Each end of an air cylinder needs a soft stop for its piston, which makes 600 stops a year for 300 cylinders. The stop sits in a round recess in the end cover. From the recess's floor, the first 1.5 mm is 24.4 mm in diameter, then 23.2 mm up to the cover's inner face at 2.5 mm. Air enters through a 15 mm hole in the floor, and at one end a 12 mm rod passes through as well.

The flat piston arrives with 0.7 kg of moving mass at up to 750 mm/s, and air may then hold it there with 804 N. When the air reverses, pressure must reach the piston's face at once. The stop must not leave its recess.

The piston brings 0.5 x 0.7 x 0.75² = 0.2 J, again and again. Urethane of 95 Shore A suits that, and 600 a year with a snap-in bead justify a small mould.

The ring is 3.5 mm thick, so it stands 1 mm proud of the cover. If it is ever squeezed flush, the metal takes over. At rest, 804 N on about 200 mm² of face is 4 MPa.

A bead of 24.2 mm passes the 23.2 mm mouth with 0.5 mm of squeeze on each side and opens into the undercut, which holds the ring without glue. The bead is chamfered at the back to start it.

The hole is 15 mm at its narrowest and continues the air's way. Four radial slots, 2 mm wide and 0.8 mm deep, cross the face. Without them the piston would seal against the ring, and the air would first press only on the middle.

CAD program (build123d, mm):

```python
"""Bumper. Stands on z = 0; the bead snaps into the cover, the slots let air under the piston."""

from build123d import *

RECESS_D = 23.2
UNDERCUT_W = 1.5
AIRWAY_D = 15  # round the rod, and through the bumpers
BUMPER_T, BUMPER_BEAD_D, BUMPER_BEAD_H = 3.5, 24.2, UNDERCUT_W - 0.1  # urethane of 95 Shore A, 1 proud of the cover
BUMPER_SLOTS, BUMPER_SLOT_W, BUMPER_SLOT_DEPTH = 4, 2, 0.8
DOWN = (Align.CENTER, Align.CENTER, Align.MAX)


def outline(points, plane=Plane.XY):
    """A closed face through the points, which are (radius, z) for this ring."""
    with BuildSketch(plane) as face:
        with BuildLine():
            Polyline(*points, close=True)
        make_face()
    return face.sketch


r, bead, hole, lip = RECESS_D / 2, BUMPER_BEAD_D / 2, AIRWAY_D / 2, BUMPER_BEAD_H
section = [(hole + 0.05, 0), (r, 0), (bead, 0.8), (bead, lip), (r - 0.05, lip), (r - 0.15, BUMPER_T), (hole + 0.1, BUMPER_T), (hole, lip)]
with BuildPart() as bumper:
    revolve(outline(section, Plane.XZ), Axis.Z)
    with Locations((0, 0, BUMPER_T)), PolarLocations((r + hole) / 2, BUMPER_SLOTS):
        Box(r, BUMPER_SLOT_W, BUMPER_SLOT_DEPTH, align=DOWN, mode=Mode.SUBTRACT)

result = bumper.part
```
